Inside the hollow stand of an artificial hand, an 88 g battery pack, 95 x 32 x 14 mm, stands on end on a foam pad that is 6 mm thick when free and should be squeezed to 4 mm; this piece holds it there, and carries a small charger board too. Measured from the centre of the flat metal face under the pad, that face offers two M3 threads at x = ±27 mm; the charger's underside lies 5 mm up, with M2 screws at (-4.9, 28.3) and (-30.8, 18.7) mm. The pack's leads and plugs leave at its top, the surrounding column narrows to 58 mm inside at 100 mm up, and 400 pieces a year are needed for dry indoor use.

This is a tall cage with a shelf on one side, lightly loaded. Printing it in PA12 powder makes cage, foot and shelf in one piece without a tool, which suits 400 a year.

The inside is 32.6 x 14.6 mm, 0.3 mm clear of the pack on each side, and 99 mm high. That is the pack's 95 mm plus 4 mm, so screwing the holder down squeezes the foam and the pack can't rattle.

Walls are 1.5 mm. A window of 28 x 89 mm opens each broad face, and a 22 x 11 mm opening in the 3 mm top passes the leads with their plugs.

The foot is 64 x 12 mm and 3 mm thick, with 3.4 mm holes for the M3 screws. The charger's shelf is 2 mm thick and carries two bosses, 7 mm across, whose tops lie 5 mm up. Their 3 mm holes take M2 inserts.

The model, in FreeCAD:

```python
"""Battery holder."""

import math
import FreeCAD as App
import Part
from FreeCAD import Vector

DOWN = Vector(0, 0, -1)
BATTERY, BATTERY_FOAM = (32, 14, 95), 4  # two socket cells back to back
HOLDER_WALL = 1.5
HOLDER_FOOT = (64, 12, 3)
HOLDER_SCREWS = [(-27, 0), (27, 0)]
REAR = 135
CHARGER_R = 24
CHARGER_HOLES = [(-16.5, 0.5), (8.5, -11)]
SHELF_T = 2
SHELF_BOSS = (7, 5)


def belt(circles):
    """The face that a belt round these circles (u, v, radius) encloses; they are listed anticlockwise."""
    spans = []
    for (u0, v0, r0), (u1, v1, r1) in zip(circles, circles[1:] + circles[:1]):
        spans.append(math.atan2(v1 - v0, u1 - u0) - math.acos((r0 - r1) / math.hypot(u1 - u0, v1 - v0)))
    rim = lambda c, a: Vector(c[0] + c[2] * math.cos(a), c[1] + c[2] * math.sin(a), 0)
    edges = []
    for k, c in enumerate(circles):
        a, b = spans[k - 1], spans[k]
        edges.append(Part.Arc(rim(c, a), rim(c, a + (b - a) % math.tau / 2), rim(c, b)).toShape())
        edges.append(Part.LineSegment(rim(c, b), rim(circles[(k + 1) % len(circles)], b)).toShape())
    return Part.Face(Part.Wire(edges))


def rounded_block(length, width, height, radius, z=0):
    """A block centred on the Z axis, standing on z, with its upright edges rounded."""
    block = Part.makeBox(length, width, height, Vector(-length / 2, -width / 2, z))
    return block.makeFillet(radius, [e for e in block.Edges if e.BoundBox.ZLength > height / 2])


CHARGER_BOARD = App.Placement(Vector(), App.Rotation(Vector(0, 0, 1), REAR + 90)) * App.Placement(
    Vector(0, -CHARGER_R, SHELF_BOSS[1]), App.Rotation()
)
SHELF_POSTS = [CHARGER_BOARD.multVec(Vector(*at, 0)) for at in CHARGER_HOLES]

length, width, thick = HOLDER_FOOT
height, room = BATTERY_FOAM + BATTERY[2], [size + 0.6 for size in BATTERY[:2]]

holder = belt([(p.x, p.y, SHELF_BOSS[0] / 2 + 0.3) for p in (Vector(), *SHELF_POSTS)]).extrude(Vector(0, 0, SHELF_T))
for post in SHELF_POSTS:  # seats of the M2 inserts
    holder = holder.fuse(Part.makeCylinder(SHELF_BOSS[0] / 2, SHELF_BOSS[1], post, DOWN))
    holder = holder.cut(Part.makeCylinder(3 / 2, SHELF_BOSS[1] + 2, post + Vector(0, 0, 1), DOWN))

foot_end = (length - width) / 2
foot = belt([(-foot_end, 0, width / 2), (foot_end, 0, width / 2)]).extrude(Vector(0, 0, thick))
for x, y in HOLDER_SCREWS:
    foot = foot.cut(Part.makeCylinder(3.4 / 2, thick + 2, Vector(x, y, -1)))

case = rounded_block(room[0] + 2 * HOLDER_WALL, room[1] + 2 * HOLDER_WALL, height + thick, 2 + HOLDER_WALL)
holder = holder.fuse(foot).fuse(case).removeSplitter()
holder = holder.cut(rounded_block(*room, height, 2))

window = rounded_block(BATTERY[0] - 4, height - 10, 2 * BATTERY[1], 4, -BATTERY[1])
window = window.rotated(Vector(), Vector(1, 0, 0), 90).translated(Vector(0, 0, height / 2))
holder = holder.cut(window)

# the leads and their plugs pass here
holder = holder.cut(rounded_block(BATTERY[0] - 10, BATTERY[1] - 3, thick, 2, height))

result = holder.removeSplitter()
Part.show(result)
```
